Two of these run lengthwise in the upper frame of an electric tipping barrow. They carry the lowered tub, and lead the tipping rams' thrust to the hinge end. Places are from mid-length, on the rail's axis.

- Ends: 25 mm round tubes cross at ±300, at the same height.
- Top: a flat splash cover lies on rail and end tubes together, held by 4.2 mm tapping screws at -250 and +60.
- Top, at +190: a tub buffer on an M8 blind rivet nut with an 11 mm body. It presses 1.2 kN at rest; allow double on rough ground.
- Inner side, at -86: the end of a crossbeam 30 wide and 25 high, which pushes up to 7.8 kN toward the negative end. The two rails' axes are 364 apart, and a ram bears on the crossbeam 80 in from each.
- Outer side, at +117: a small spring lug, on one rail only.
- Outdoors, wet; 200 rails a year.

The cover has to lie flat on rail and end tubes, so the rail must be 25 mm high like them. Square tube also gives the crossbeam and the spring lug flat faces to weld to. I take 25 x 25 x 2 in S355, sawn to 590 mm and coped at both ends to fit the round tubes.

The buffer decides the wall. At rest it bends the rail by 1,200 × 110 × 490 / 600 = 108 N m, just where the 11 mm hole weakens the top. That gives about 125 MPa there, and 250 when a bump doubles it, which S355 bears. The rams' thrust puts 7,800 N / 177 mm² = 44 MPa along the rail. It also bends the rail sideways, as each ram pushes 80 mm in from the rail's axis on a crossbeam that is welded fast. Rails that could not turn would take 7,800 × 80 × 284 / 364 = 487 N m from each end of it. These give a little and take about 350, of which 386 / 600, or 225 N m, goes into the shorter length toward the hinge. Over a section modulus of 1,230 mm³ that is 183 MPa, and 227 with the thrust. S355 bears that too, and the tub is off its buffers by then.

All three holes go through the top wall only, which keeps the underside whole. The two for the cover are 3.3 mm pilots, so its screws cut their own thread.

CAD program (FreeCAD, mm):

```python
"""Top rail."""

import FreeCAD as App
import Part
from FreeCAD import Vector

SIDES = (-1, 1)
TUBE = 25
COPE_BACK = 5  # a coped end stops this short of the other tube's axis
LOOP_X = 300
SQUARE = (25, 25, 2)  # top rails: width, height, wall
REST_X = 190
RIVET_HOLE = 11
SPLASH_SCREW_X = (-250, 60)
TAPPING_PILOT = 3.3


def corner_r(size):
    return 1.5 * size[2]


def rounded_bar(w, h, r, length):
    """Solid bar along x, centred, with its long edges rounded."""
    bar = Part.makeBox(length, w, h, Vector(-length / 2, -w / 2, -h / 2))
    long_edges = [e for e in bar.Edges if e.BoundBox.XLength > length / 2]
    return bar.makeFillet(r, long_edges)


def box_tube(size, length):
    """Box section along x, centred."""
    w, h, wall = size
    outer = rounded_bar(w, h, corner_r(size), length)
    inner = rounded_bar(w - 2 * wall, h - 2 * wall, corner_r(size) - wall, length)
    return outer.cut(inner)


def cope(point, way):
    """The tube that a coped end fits on."""
    return Part.makeCylinder(TUBE / 2, 4 * TUBE, point - way * (2 * TUBE), way)


TOP_RAIL_HOLES = [(REST_X, RIVET_HOLE), *[(x, TAPPING_PILOT) for x in SPLASH_SCREW_X]]

rail = box_tube(SQUARE, 2 * (LOOP_X - COPE_BACK))
for s in SIDES:
    rail = rail.cut(cope(Vector(s * LOOP_X, 0, 0), Vector(0, s, 0)))
for x, d in TOP_RAIL_HOLES:
    rail = rail.cut(Part.makeCylinder(d / 2, SQUARE[1], Vector(x, 0, 0)))

result = rail.removeSplitter()
Part.show(result)
```
